- Seals a wafer pod's door against its frame.
- Seat on the door: a groove 3 wide and 2.5 deep, whose middle runs round a 353 x 294 rectangle with R12 corners. Its floor is the door's inner face.
- Frame: a flat, smooth step, 4 from that face when the door is shut. The door may bow away by about 0.45.
- Outside the groove's middle there is 5.9 of room to the ribs on the frame's wall.
- Four latches pull the door in and also hold the wafers' springs, so the seal should press lightly.
- Clean air or nitrogen, up to 10 mbar inside. Washed in ultrapure water, dried at 60 °C. No glue, and low outgassing.
- It wears, and is changed by hand. One per pod, 50,000 a year before spares.

A solid cord squeezed all round 1.27 m would push hard on the door. A thin lip that folds is softer and forgives bowing, so the section is a foot with a lip.

The lip leans outwards and stands 5.5 high when free. In the 4 gap it folds by 1.5, or 27%. Where the door bows by 0.45, 1.05 is left. It ends 4.2 outside the groove's middle, or about 5.2 when folded, within the 5.9 available.

The foot is 3.6 wide across its beads, in a 3 groove, so it grips by 0.3 on each side without glue and pulls out by hand.

FKM stands the washing and gives off little. The ring is compression moulded in one piece, so it has no joint to leak. The mould parts at the foot's bead and at the back edge of the lip, which keeps flash off the sealing edge.

The model, in FreeCAD:

```python
"""Door gasket."""

import FreeCAD as App
import Part
from FreeCAD import Vector

GASKET, GASKET_W, GASKET_BEAD, GASKET_RIB, GASKET_H = (353, 294, 12), 3, 1.4, 2.5, 5.5
LIP_REACH = 4.2


def gasket_sweep(*points):
    """That section (outward from the groove's middle, z), run round the door."""
    width, height, radius = GASKET
    x, y = width / 2 - radius, height / 2 - radius
    centre, axis = Vector(x, y, 0), Vector(0, 0, 1)

    profile = [Vector(width / 2 + u, y, z) for u, z in points]
    section = Part.Face(Part.makePolygon(profile + profile[:1]))

    # Two sides and two corners, then the same again half a turn on
    side = section.extrude(Vector(0, -2 * y, 0))
    corner = section.revolve(centre, axis, 90)
    top = section.rotated(centre, axis, 90).extrude(Vector(-2 * x, 0, 0))
    half = [side, corner, top, corner.mirror(Vector(0, 0, 0), Vector(1, 0, 0))]
    other = [piece.rotated(Vector(0, 0, 0), axis, 180) for piece in half]
    return half[0].multiFuse(half[1:] + other).removeSplitter()


bead = GASKET_W / 2 + 0.3
foot = [(0.5, 0), (bead, -0.5), (bead, -GASKET_BEAD), (0.8, -GASKET_BEAD - 0.3)]
lip = [(0.9, 0.3 - GASKET_RIB), (LIP_REACH, -GASKET_H), (LIP_REACH - 1.1, -GASKET_H), (-0.5, 0.2 - GASKET_RIB)]

result = gasket_sweep(*foot, *lip, *[(-u, z) for u, z in reversed(foot)])
Part.show(result)
```
